Please design the cross beam under the front and rear edges of a carrier's load deck. One part serves both places, so we need 80 a year.

Take the machine's centre line and the deck's underside as zero. The beam rests on the hull's two side walls, whose top edges are 30 mm down and whose outer faces are 235 mm from the centre. It ends against two lengthwise rails, 30 mm square, with inner faces 312 mm from the centre. Rails and hull are mild steel and welded. An upright bush of 11.8 mm diameter, tapped M6 for fastening a load, passes right through the beam at the centre.

Design load: 150 kg standing on one rail, shared by two beams. With bumps, allow three times that, so about 2,250 N on the beam's end, at the rail's middle, 327 mm from the centre. It works outdoors.

The load acts 327 - 235 = 92 mm outside the side wall, so the moment is 2,250 N x 92 mm = 207 N m. The height is set at 30 mm, which matches stock square tube.

In 30 x 30 x 2 mm the section modulus is about 1,800 mm³ and the stress 115 MPa, half the yield of S235. A solid bar would weigh over four times as much. Mild steel also welds straight to the rails and the hull.

I saw it square to 624 mm, so that it fits between the rails. The only other work is a 12 mm hole through both walls at the centre, with 0.2 mm of play for the bush. There the bush is welded in and takes the screw's clamping, so the tube isn't squeezed. The hole is far from the overhang, where the bending is greatest. The coat is powder, after welding.

The part in build123d (millimetres):

```python
"""Deck cross tube, along x; z = 0 is the middle of its height, 15 mm below the deck's underside."""

from build123d import *

TUBE, TUBE_WALL, TUBE_R = 30, 2, 4
DECK = 684
BUSH_HOLE = 12
length = DECK - 2 * TUBE
holes = [0]
d = BUSH_HOLE
wide = TUBE

with BuildPart() as tube:
    with BuildSketch(Plane.YZ):
        RectangleRounded(wide, TUBE, TUBE_R)
        RectangleRounded(wide - 2 * TUBE_WALL, TUBE - 2 * TUBE_WALL, TUBE_R - TUBE_WALL, mode=Mode.SUBTRACT)
    extrude(amount=length / 2, both=True)
    for x in holes:
        with Locations((x, 0, 0)):
            Hole(d / 2)

result = tube.part
```
